A hard-chromed rod, 24.97 mm across, slides in and out of an electric cylinder and needs a guide at the front. The guide sits in an aluminium cover and goes in from the cover's rear.

Measured from the cover's rear face, there are 14 mm before the groove of the rod scraper. The cover can be bored to at most 32 mm there, and should keep a shoulder in front of the guide. The rod moves 30 mm at up to 150 mm/s, in factory air up to 40 °C. With the rod out, 50 N sideways at its end puts 127 N on this guide. It must not work loose, and play on the rod should be a few hundredths. 10,000 a year.

Slow sliding under a modest load suits a plain bronze sleeve, as long as it is greased: solid phosphor bronze holds no oil of its own. Bore and rod are greased at assembly, and the rod again in service. It is turned from phosphor bronze tube, with bore and outside cut in one chucking so that they run true.

It is 13 mm long, which leaves a 1 mm shoulder in the cover before the scraper's groove. Between its chamfers it bears on 12.2 mm, so the pressure is 127 / (25 x 12.2) = 0.42 MPa. The wall is 2 mm, so the cover needs only a 29 mm bore.

The outside is 0.06 mm over that bore and holds by the press fit alone. Pressing closes the inside by about 0.04 mm, so it is turned that much larger and ends at 25 mm, with 0.03 mm of play on the rod. The front outer edge has a 0.5 mm chamfer to start the press, and both mouths are chamfered for the rod.

CAD program (CadQuery, mm):

```python
"""Bushing. The outside is drawn as turned, the bore as fitted: it is turned to 25.04, and pressing closes it to 25."""

import cadquery as cq

LEAD_IN = 0.5  # chamfer of the front outer edge and the rear mouth
EDGE = 0.3  # chamfer of the rear outer edge and the front mouth
ROD_D = 25
BUSH_D, BUSH_L = 29, 13
BUSH_PRESS = 0.06

outside_r = (BUSH_D + BUSH_PRESS) / 2
bore_r = ROD_D / 2

result = (
    cq.Workplane("XZ")
    .polyline(
        [
            (outside_r - EDGE, 0),
            (outside_r, EDGE),
            (outside_r, BUSH_L - LEAD_IN),
            (outside_r - LEAD_IN, BUSH_L),
            (bore_r + EDGE, BUSH_L),
            (bore_r, BUSH_L - EDGE),
            (bore_r, LEAD_IN),
            (bore_r + LEAD_IN, 0),
        ]
    )
    .close()
    .revolve(360, (0, 0, 0), (0, 1, 0))
)
```
